A robot vacuum's sprung bumper needs a piece underneath that keeps it on the chassis and guides it. Datum: the robot's upright axis at floor level; angles from the nose.

- Bumper: lower edge at height 21.5 mm. Screw posts at radius 158.6, at ±19, ±51 and ±87.5°, take 2.2 x 6.5 mm screws.
- Chassis flange: heights 22 to 25, out to radius 153. It has three diamond-shaped slots for 3 mm guides, which rest 149.3 ahead on the centre line, and 9 ahead and 148.6 to each side. They allow 3 mm back and 2.2 aside.
- Sensor pods, 11.2 x 31.2 mm, hang to height 16.5 at radius 146.2, at ±8.5 and ±76°.
- Two screw bosses of the wheel covers, 5.8 mm thick, hang to height 15, 54 ahead and 137.2 to each side.
- A brush hub, radius 15.5 over its lugs, turns below height 14.5, 99 ahead and 97.3 to the right.
- The bumper's ends lie 3.7 behind the axis. The full-width body behind them starts 10 behind the axis, on faces that slant back by 25°.
- Sills of 15 mm pass underneath.
- People lift the 3.6 kg robot by its bumper.
- 300,000 a year.

One ABS moulding does the holding and the guiding. It is a channel, 12 mm wide and 6 mm high with 1.8 mm walls, so it is stiff without thick sections. Its inner edge reaches under the flange with 0.5 mm of play, and so keeps the bumper from lifting off.

Three pegs, 3 mm thick and 3.5 mm high, stand up into the slots. Being part of the strip, they need no assembly.

If someone lifts the robot by the rim, two screws may share 35 N. The flange bears on the strip's inner wall, at radius 150, and the strip pries about its outer edge, at 161. So each screw is pulled with 17.5 x 11 / 2.4 = 80 N. Each clamps 1.3 mm of plastic and has 5.2 mm left for its thread. About 3.4 mm of that is full thread behind the point, which at 20 N/mm² of shear in ABS holds π x 2.2 x 3.4 x 20 = 470 N. The plastic under each head, held round two thirds of its edge, takes π x 4.2 x 1.3 x 20 x 2/3 = 230 N. The heads sit in holes 4.7 mm deep, clear of the floor.

These holes break out through the slanted outer corner. If they were only 4.2 mm deep, the 4.2 mm heads would stand 0.2 mm proud there and could catch on an edge; the further 0.5 mm brings them just inside the slant. Above the slant only a 0.1 mm skin would be left outside each hole, so a slot 4 mm wide opens the hole to the side.

The underside lies at 15.5 mm, and its outer corner slants up by 4 mm to ride over edges. At the front pods the notches leave 3.6 mm, more than the 3 mm of travel. The strip is also cut back round the brush hub.

The part in build123d (millimetres):

```python
"""Bumper strip. A channel under the bumper, notched round the cliff sensors, the wheel covers' bosses and the brush; its pegs run in the chassis' slots. The nose points to -x, the robot's right is +y."""

from math import radians, tan
from build123d import *

FLOOR = 3
THIN = 1.8
DRAFT = 0.6
FAR = 260
SMALL_CLEAR = 2.5
SIDES = (-1, 1)  # left, right
SKIRT_Z = 21.5
FLANGE_Z = 22
WAIST_SLANT = 25
BUMPER_END_X = 3.7
STRIP_Z, STRIP_R = 15.5, (149, 161)
STRIP_SCREW_R, STRIP_SCREW_Z = 158.6, 20.2  # keeps the heads inside the slanted corner
STRIP_SCREWS = [180 + side * angle for side in SIDES for angle in (19, 51, 87.5)]
STRIP_PEGS, STRIP_PEG_R = [(-149.3, 0), (-9, -148.6), (-9, 148.6)], 1.5
CLIFF_ANGLES = [180 + side * angle for side in SIDES for angle in (8.5, 76)]
CLIFF_R = 146.2
CLIFF_L = 28
BRUSH_X = -99
BRUSH_Y = 97.3
BRUSH_HUB_R = 13.5


def outline(points, r=0):
    """A face on XY through the corners (x, y) or (x, y, radius)."""
    face = Face(Wire.make_polygon([(p[0], p[1], 0) for p in points]))
    for p in points:
        if radius := p[2] if len(p) > 2 else r:
            face = face.fillet_2d(radius, [face.vertices().sort_by_distance((p[0], p[1], 0))[0]])
    return face if face.normal_at().Z > 0 else -face


def rect(x0, x1, y0, y1, r=0):
    return outline([(x0, y0), (x1, y0), (x1, y1), (x0, y1)], r)


def around(x, y, length, width, r=0):
    return rect(x - length / 2, x + length / 2, y - width / 2, y + width / 2, r)


def prism(sketch, z0, z1, draft=DRAFT):
    """The sketch extruded from z0 to z1, narrowing on the way by the draft."""
    way = Vector(0, 0, 1 if z1 > z0 else -1)
    solid = Solid.extrude(Pos(0, 0, z0) * sketch.faces()[0], (0, 0, z1 - z0))
    flanks = [f for f in solid.faces() if abs(f.normal_at().Z) < 0.5]
    return solid.draft(flanks, Plane((0, 0, z0), z_dir=way), draft) if draft else solid


def post(x, y, d, z0, z1, draft=DRAFT):
    """A boss or a core pin of diameter d at z0."""
    place, high = Plane((x, y, z0), x_dir=(1, 0, 0), z_dir=(0, 0, 1 if z1 > z0 else -1)), abs(z1 - z0)
    return Solid.make_cone(d / 2, d / 2 - high * tan(radians(draft)), high, place) if draft else Solid.make_cylinder(d / 2, high, place)


def pin(x, y, d, z0, z1):
    return post(x, y, d, z0, z1, 0)


def turned(profile, x=0, y=0):
    """The profile (r, z) or (r, z, radius) revolved about the vertical through x, y."""
    return Pos(x, y) * Solid.revolve(Plane.XZ * outline(profile), 360, Axis.Z)


def both(*solids):
    """The features and their mirror images on the robot's left."""
    return [*solids, *(s.mirror(Plane.XZ) for s in solids)]


def spun(solid, angles, x=0, y=0):
    return [Pos(x, y) * Rot(0, 0, angle) * solid for angle in angles]


def join(*solids):
    add(list(solids))


def cut(*solids):
    add(list(solids), mode=Mode.SUBTRACT)


def behind(x, y, end=FAR):
    """The plan of all that lies behind x, and outboard of y behind the slant."""
    corner = x + 20 * tan(radians(WAIST_SLANT))
    return outline([(x, -y), (corner, -y - 20), (end, -y - 20), (end, y + 20), (corner, y + 20), (x, y)])


def strip_section(inset):
    return [(STRIP_R[0] + inset, STRIP_Z + inset, inset / 2), (STRIP_R[1] - 3 - inset / 2, STRIP_Z + inset), (STRIP_R[1] - inset, STRIP_Z + 4 + inset / 2), (STRIP_R[1] - inset + 0.05, SKIRT_Z + inset), (STRIP_R[0] + inset - 0.1, SKIRT_Z + inset)]


def notches(grow):
    sensors = spun(prism(around(CLIFF_R - 1, 0, 20.4 + 2 * grow, CLIFF_L + 8.5 + 2 * grow, 4), STRIP_Z - 1, SKIRT_Z + 1), CLIFF_ANGLES[::2])
    flanks = both(Rot(0, 0, 180 - 74) * prism(around(CLIFF_R - 1, 0, 19.2 + 2 * grow, CLIFF_L + 19 + 2 * grow, 4), STRIP_Z - 1, SKIRT_Z + 1))
    return sensors + flanks + both(post(BRUSH_X, BRUSH_Y, 2 * (BRUSH_HUB_R + 3.5 + grow), STRIP_Z - 1, SKIRT_Z + 1))
end = BUMPER_END_X - (STRIP_R[1] - STRIP_R[0] + 1) * tan(radians(WAIST_SLANT))
with BuildPart() as strip:
    join(turned(strip_section(0)))
    cut(turned(strip_section(THIN)).cut(*notches(THIN), *spun(post(STRIP_SCREW_R, 0, 7.7, STRIP_Z, 30), STRIP_SCREWS), prism(behind(end - 2, STRIP_R[0] - 1), STRIP_Z, 30)), *notches(0))
    cut(prism(behind(end, STRIP_R[0] - 1), STRIP_Z - 1, 30))
    join(*(post(x, y, 4, SKIRT_Z, STRIP_Z + 0.5) for x, y in STRIP_PEGS), *(post(x, y, 2 * STRIP_PEG_R + 0.01, SKIRT_Z, FLANGE_Z + FLOOR) for x, y in STRIP_PEGS))
    cut(*spun(pin(STRIP_SCREW_R, 0, SMALL_CLEAR, 10, 30), STRIP_SCREWS), *spun(post(STRIP_SCREW_R, 0, 4.65, STRIP_Z - 1, STRIP_SCREW_Z), STRIP_SCREWS))
    cut(*spun(prism(rect(STRIP_SCREW_R, STRIP_SCREW_R + 4, -2, 2), STRIP_Z - 1, STRIP_SCREW_Z), STRIP_SCREWS))  # opens the holes outward, where only a skin would be left

result = strip.part
```
